An elevator turns about a carbon tube, 12 mm outside and 10 mm inside, and each end of that tube needs a threaded end piece. A shoulder screw with a 5 mm shoulder and an M4 thread, reaching 8 mm past the shoulder, fixes into it and turns in a bush whose middle lies 3 mm beyond the end face. The tube is 887 mm long and the two end faces must stand 891 mm apart, which leaves 0.5 mm of play at each end. Each hinge carries about 60 N across the axis and swings 25° either way, in dry air. Production is 12 a year.

A screw cannot hold in a 1 mm carbon wall, so the thread needs metal. I turn the plug from 6061-T6 bar in one chucking, which keeps thread and spigot on one axis.

The spigot is 9.9 mm in diameter, which leaves 0.1 mm for glue in the tube. It reaches 16 mm into the tube, more than one and a half diameters, so the 60 N cannot rock it. That gives almost 500 mm² of bond.

A collar 12 mm in diameter and 2 mm thick stops against the tube's end. Two collars on the 887 mm tube set the 891 mm between faces without measuring during bonding. The collar is flush with the tube. The M4 hole runs right through the 18 mm length, which is simple to tap, and the inner end has a 0.5 mm lead-in.

CAD program (build123d, mm):

```python
"""Hinge plug."""

from build123d import *

GLUE = 0.1  # play on the diameter of a bonded tube
LEAD_IN = 0.5
TORQUE_TUBE_D, TORQUE_TUBE_BORE = 12, 10
HINGE_PLUG_L = 18
HINGE_PLUG_COLLAR = 2
HUNG = (Align.CENTER, Align.CENTER, Align.MAX)

with BuildPart() as plug:
    Cylinder((TORQUE_TUBE_BORE - GLUE) / 2, HINGE_PLUG_L, align=HUNG)
    Cylinder(TORQUE_TUBE_D / 2, HINGE_PLUG_COLLAR, align=HUNG)
    chamfer(plug.edges().group_by(Axis.Z)[0], LEAD_IN)
    Hole(2, HINGE_PLUG_L)

result = plug.part
```
